A cart's lift gearboxes stand on an 8 mm steel bridge plate, which rests at each end on a rib of the welded frame; this part joins plate to rib, and 200 are made a year. Taking the middle of the rib's top edge as datum, that edge is 5 mm thick and 40 mm long, the plate's underside is 12 mm above it, and the plate has 9 mm holes for M8 × 20 screws 44 mm either side along the rib and a 6 mm hole for a 20 mm dowel at 30 mm. Each end bears about 60 N of weight and half of a 20 N m torque that tries to tip the plate along the rib.

Ten newton-metres over screws 88 mm apart is only 114 N, so threads and weld room set the size, not strength.

The pad is a 112 × 24 mm rectangle, laser-cut from 12 mm S235 and welded to the rib. It fills the gap to the plate and gives the M8 screws 12 mm of thread, one and a half diameters. The 24 mm width leaves 8 mm of metal beside each thread and 9.5 mm of overhang on both sides of the rib, under which the fillet welds run. The length leaves 8 mm beyond each thread.

The dowel hole goes right through, so a 20 mm dowel fills pad and plate exactly. Threads and dowel hole are drilled after welding, because the weld would pull them out of place. The dowel hole is then reamed to 6 H7: a drill alone cuts oversize, and the dowel would sit loose and could drop out below, beside the rib's edge.

The part in CadQuery (millimetres):

```python
"""Bridge pad."""

import cadquery as cq

DOWEL = 6


def pair(x, y):
    return [(-x, y), (x, y)]


PAD_L, PAD_W, PAD_T = 112, 24, 12
PAD_SCREW_X = 44
PAD_DOWEL_X = 30

result = (
    cq.Workplane("XY")
    .rect(PAD_L, PAD_W)
    .extrude(PAD_T)
    .pushPoints(pair(PAD_SCREW_X, 0))
    .circle(8 / 2)
    .cutThruAll()
    .pushPoints([(PAD_DOWEL_X, 0)])
    .circle(DOWEL / 2)
    .cutThruAll()
)
```
